The rear body of a jointed mower rolls on a tube that is fixed to the front body. Design the housing that carries this tube in the rear body's moulded front wall. 3,000 a year, one each.

Datum: the wall's outer face on the joint's axis, z rearward. The wall has a 54 mm bore, round which it is 3.4 to 4.4 mm thick, and four 5.5 mm holes at x = ±30, 18 mm above and below the axis, with screws coming from inside on bonded sealing washers. The tube has a 38 mm land, then a 35 mm journal from z = -1.5 to a circlip at z = 31.5. Its 74 mm flange turns 8.3 mm in front of the wall, and a 6 mm pin stands out of it to z = -2.3, 32.25 mm below the axis. Roll must stop at 8 degrees each way. Behind the wall, motors leave 58 mm of width.

Carrying the mower bends the joint with about 26 N m. A lifted corner twists it with 14 N m against the stop. Hosed with water.

The bending moment sets the length. Two 35 x 47 x 7 bearings at the ends of the journal stand 26 mm apart and take about 1 kN each, within their static rating of over 3 kN.

The housing is turned from 6061 aluminium: an 82 mm flange, 7 mm thick, and a 53.6 mm spigot that passes the wall and fits between the motors. The bearings are pressed lightly into 46.99 mm seats, with a 44 mm bore between as shoulders. The front seat runs on to the face and also holds a 38 x 47 x 5 seal. A groove behind the flange takes an O-ring against the wall's bore, and four M5 threads take the screws.

The stop is a 15 mm blind hole in the flange, round the pin. It gives the pin 4.5 mm each way, which is 8 degrees at that radius. The twist puts about 430 N on the pin. It touches the wider hole along a line 4.7 mm long, where the pressure peaks near 580 MPa and 6061-T6 yields a little. Even at a mean of only 276 MPa, its yield strength, the flat that the pin presses is 0.33 mm wide and 0.003 mm deep, so the stop keeps its angle. A 1.5 mm floor closes the hole toward the wall.

The part in CadQuery (millimetres):

```python
"""Pivot housing. z = 0 is the wall's outer face, z runs rearward and y points down."""

import math
import cadquery as cq

PIVOT_FLANGE = 7
ROLL = 8
HOUSING_D = 54
HOUSING_SCREWS = [(a * 30, b * 18) for a in (1, -1) for b in (1, -1)]
STOP_PIN, STOP_HOLE_D = (6, 12), 15
STOP_PIN_R = (STOP_HOLE_D - STOP_PIN[0]) / (4 * math.sin(math.radians(ROLL / 2)))
RACE_WIDE = 7

SEAL_WIDE, PIVOT_SPAN = 5, 26
RACE_1 = SEAL_WIDE - PIVOT_FLANGE + 0.5  # along the housing, from the wall's outer face
RACE_2 = RACE_1 + PIVOT_SPAN
BEARING_BORE, LAND_BORE = 46.99, 44  # bearings 6807, pressed in lightly
HOUSING_GROOVE = (HOUSING_D - 3.2, 0.6, 3.3)

flange = (
    cq.Workplane("XY", origin=(0, 0, -PIVOT_FLANGE))
    .circle(82 / 2)
    .extrude(PIVOT_FLANGE)
    .edges("%CIRCLE")
    .chamfer(0.5)
)
barrel = (
    cq.Workplane("XY")
    .circle((HOUSING_D - 0.4) / 2)
    .extrude(RACE_2 + RACE_WIDE)
    .faces(">Z")
    .edges()
    .chamfer(0.5)
)

# the bearing seats, with a land between them
housing = (
    flange.union(barrel)
    .faces(">Z")
    .workplane(origin=(0, 0, 0))
    .cboreHole(LAND_BORE, BEARING_BORE, RACE_WIDE)
    .faces("<Z")
    .workplane(origin=(0, 0, 0))
    .hole(BEARING_BORE, PIVOT_FLANGE + RACE_1 + RACE_WIDE)
)
housing = housing.edges(cq.selectors.RadiusNthSelector(0)).chamfer(0.3)
housing = housing.faces("<Z or >Z").edges(cq.selectors.RadiusNthSelector(0)).chamfer(0.3)

groove_d, groove_z0, groove_z1 = HOUSING_GROOVE
groove = (
    cq.Workplane("XY", origin=(0, 0, groove_z0))
    .circle((groove_d + 5) / 2)
    .circle(groove_d / 2)
    .extrude(groove_z1 - groove_z0)
)
screw_holes = (
    cq.Workplane("XY", origin=(0, 0, -PIVOT_FLANGE))
    .pushPoints(HOUSING_SCREWS)
    .circle(2.5)
    .extrude(PIVOT_FLANGE)
)
stop_hole = (
    cq.Workplane("XY", origin=(0, 0, -PIVOT_FLANGE))
    .center(0, STOP_PIN_R)
    .circle(STOP_HOLE_D / 2)
    .extrude(PIVOT_FLANGE - 1.5)
)

result = housing.cut(groove).cut(screw_holes).cut(stop_hole)
```
